A 4.3 inch display, 105.5 × 67.2 mm and 55 g, has to be kept pressed forward against a foam frame that it squeezes from 2 to 1.4 mm, inside a sealed outdoor charger whose damp air reaches 74 °C. With the centre of the display's back as datum, four bosses with M3 threads end level with that back at x ±66, y ±25. Spacers 5.5 mm across flats screw into them through this part and carry a circuit board of 146 × 80, 10 mm behind it, whose outline is also the room allowed. The display gives off 0.8 W, and its ribbon leaves from the middle of its lower edge; 20,000 a year.

The part is a clamp that must press for years in warm air. A plastic strip would creep and let the foam push the display back, so this is 1 mm steel, galvanised against damp. It is flat, because bosses and display end at the same level, and one press stroke blanks and pierces it.

The plate is 144 × 62 mm. That leaves 6 mm from each screw's centre to the edges. It is also 2.6 mm short of the display's lower edge, where the ribbon leaves.

A window of 76 × 38 lets the backlight's heat out. The border that remains bears on the display over 12 mm at top and bottom and nearly 15 at the sides, so the foam's push is spread and not taken by a few points of the thin module.

The holes are 3.4 mm for M3, and the spacers' hexagons cover them.

The part in build123d (millimetres):

```python
"""Display bracket."""

from math import radians, tan
from build123d import *

def corners(dx, dy, y=0):
    return [(sx * dx, y + sy * dy) for sy in (-1, 1) for sx in (-1, 1)]


M3_CLEAR = 3.4
DISPLAY_POSTS, DISPLAY_BRACKET_T = corners(66, 25), 1
CUT = Mode.SUBTRACT
UPRIGHT = (Align.CENTER, Align.CENTER, Align.MIN)


def rounded(size, radius=0, plane=Plane.XY, at=(0, 0)):
    with BuildSketch(plane) as sketch:
        with Locations(at):
            RectangleRounded(*size, radius) if radius else Rectangle(*size)
    return sketch.sketch


def grown(size, margin):
    return size[0] + 2 * margin, size[1] + 2 * margin


def post(d, z0, z1, at=((0, 0),), draft=0, mode=Mode.ADD):
    """Round bosses or holes, d across at z0, narrowing toward z1."""
    radii = [d / 2, d / 2 - abs(z1 - z0) * tan(radians(draft))]
    with Locations(*[(x, y, min(z0, z1)) for x, y in at]):
        if draft:
            Cone(*(radii if z1 > z0 else radii[::-1]), abs(z1 - z0), align=UPRIGHT, mode=mode)
        else:
            Cylinder(d / 2, abs(z1 - z0), align=UPRIGHT, mode=mode)


def hole(d, z0, z1, at=((0, 0),), draft=0):
    post(d, z0, z1, at, draft, CUT)


def pad(size, z0, z1, at=(0, 0), radius=0, draft=0, mode=Mode.ADD):
    """A rectangular pad, rib or pocket of that size at z0, narrowing toward z1."""
    plane = Plane((*at, z0), x_dir=(1, 0, 0), z_dir=(0, 0, z1 - z0))
    extrude(rounded(size, radius, plane), abs(z1 - z0), taper=draft, mode=mode)


def pocket(size, z0, z1, at=(0, 0), radius=0, draft=0):
    pad(size, z0, z1, at, radius, draft, CUT)


with BuildPart() as part:
    pad(grown([2 * v for v in DISPLAY_POSTS[-1]], 6), 0, DISPLAY_BRACKET_T, radius=4)
    pocket((76, 38), 0, DISPLAY_BRACKET_T, radius=5)  # lets the backlight's heat out
    hole(M3_CLEAR, 0, DISPLAY_BRACKET_T, DISPLAY_POSTS)

result = part.part
```
